To stop a wafer lift's ram from turning, this part is carried on the ram's hub and slides 53 mm along a fixed guide rod, in air, for a million cycles. From the ram's axis, the hub offers a flat at 30 mm, 14 mm high and 46.6 mm wide, with M6 threads 15 mm deep at 15 mm either side of its middle; the guide rod, hardened, ground and 11.98 mm thick, stands parallel to the axis at 49 mm, and a sheet cover closes the space at 57.5 mm. Wafer posts at 154 mm radius may swing 1 mm either way, of which the ram's own sideways play uses 0.15 mm at the guide rod, and at assembly the part must hold the hub against 50 Nm; 120 a year are needed.

What matters here is small play on a hard shaft over a long life. Tin bronze slides well on hardened steel and takes the wear itself, and two screws release it. It is milled from a block 24 × 44 × 14 mm.

The slot is 12.08 mm wide, which gives 0.05 mm of play either way. With 0.01 mm more from the rod in its holes, and the ram's sway, the posts swing (0.06 + 0.15) × 154/49 = 0.66 mm. The slot's floor stays 1 mm off the rod, so the fork guides only against turning and doesn't fight the ram's own bearings.

The slot is open outward. The rod reaches to 55 mm, and a closed eye would have only 2.5 mm for its bridge before the cover. The M6 heads are sunk 6.5 mm for the same reason: on the 54 mm face they would stand out to 60 mm.

Tightening puts 50 Nm / 0.049 m = 1,020 N on the slot. With its 19 mm lever from the flat it tips the fork about one edge, 37 mm from the further screw, which takes at most 1,020 × 19 / 37 = 520 N.

The part in build123d (millimetres):

```python
"""Guide fork."""

from build123d import *

EDGE = 0.5
CLEAR = {4: 4.5, 5: 5.5, 6: 6.6, 16: 17.5}
COUNTERBORE = {4: (8, 7), 5: (10, 5.5), 6: (11, 6.5)}
BARREL_D = 150
GUIDE_D = 12
GUIDE_R = 49
GUIDE_PLAY = 0.08
FORK_X = 30
FORK_L = 24
FORK_W = 44
FORK_H = 14
FORK_SCREW_Y = 15
BARREL_R = BARREL_D / 2
FORK_AT = [(0, FORK_SCREW_Y), (0, -FORK_SCREW_Y)]


def on_top(points, z):
    return Locations([Pos(x, y, z) for x, y in points])


def radial(angle, z, r=BARREL_R):
    """A place at radius r from the ram's axis: its z points outward, its x down."""
    return Rot(0, 0, angle) * Pos(r, 0, z) * Rot(0, 90, 0)


def fork_outline():
    with BuildSketch() as outline:
        with Locations((FORK_X + FORK_L / 2, 0)):
            RectangleRounded(FORK_L, FORK_W, EDGE)
        with Locations((GUIDE_R - GUIDE_D / 2 - 1, 0)):
            SlotOverall(FORK_L, GUIDE_D + GUIDE_PLAY, align=(Align.MIN, Align.CENTER), mode=Mode.SUBTRACT)
    return outline.sketch


with BuildPart() as fork:
    extrude(fork_outline(), FORK_H / 2, both=True)
    with Locations(radial(0, 0, FORK_X + FORK_L)), on_top(FORK_AT, 0):
        CounterBoreHole(CLEAR[6] / 2, COUNTERBORE[6][0] / 2, COUNTERBORE[6][1])

result = fork.part
```
